A servo motor's encoder reads a small magnet on the end of the motor's steel shaft. Steel close behind the magnet would short its field, so something has to carry it clear.

1. The shaft's end face is the datum. It has a central bore 6.1 mm in diameter and 4.5 mm deep; the shaft is 10 mm across, with a flat 4 mm from its axis that runs to the end. The brake disc has the same flat in its bore and slides on after the carrier is glued in, so nothing may stand out beyond 4 mm from the axis on that side.
2. The magnet is a disc 6 mm in diameter and 2.5 mm thick, centred on the axis.
3. The encoder board's face lies 7.5 mm from the datum. The gap from magnet to board must be 2 to 3 mm.
4. Keep at least 2 mm between magnet and steel.
5. The shaft turns at up to 6000 rpm; there is no other load.
6. We use 32 a year.

The carrier must be non-magnetic and run true, which suits a small turned piece of 6061 aluminium.

Its spigot is 6.06 mm in diameter, so it centres in the shaft's bore with 0.04 mm of play for a film of adhesive. It is 4 mm long and leaves 0.5 mm at the bottom for the surplus.

The head is 5 mm high. A pocket 6.1 mm in diameter and 2.5 mm deep takes the magnet flush, which leaves 7.5 − 5 = 2.5 mm to the board. The floor under the magnet is also 2.5 mm thick and keeps it that far from the steel. The head is 7.938 mm across. Its radius of 3.97 mm stays inside the shaft's flat, so the brake disc passes over it. The wall round the magnet is 0.9 mm thick, enough for a part that carries only its own spin.

CAD program (FreeCAD, mm):

```python
"""Magnet holder. Keeps the encoder's magnet off the steel shaft, which would short its field"""

import FreeCAD as App
import Part
from FreeCAD import Vector

MAGNET_H = 2.5
MAGNET_SEAT = 6.1
HOLDER_L = 5
HOLDER_SPIGOT_L = 4
ROD_D = 7.938

spigot = MAGNET_SEAT - 0.04
holder = Part.makeCylinder(ROD_D / 2, HOLDER_L)
holder = holder.fuse(Part.makeCylinder(spigot / 2, HOLDER_SPIGOT_L, Vector(0, 0, -HOLDER_SPIGOT_L))).removeSplitter()

# the rims at both ends
rims = [e for e in holder.Edges
        if abs(e.CenterOfMass.z + HOLDER_SPIGOT_L) < 1e-4 or abs(e.CenterOfMass.z - HOLDER_L) < 1e-4]
holder = holder.makeChamfer(0.3, rims)

# the magnet's seat
holder = holder.cut(Part.makeCylinder(MAGNET_SEAT / 2, MAGNET_H + 1, Vector(0, 0, HOLDER_L - MAGNET_H)))

result = holder
Part.show(result)
```
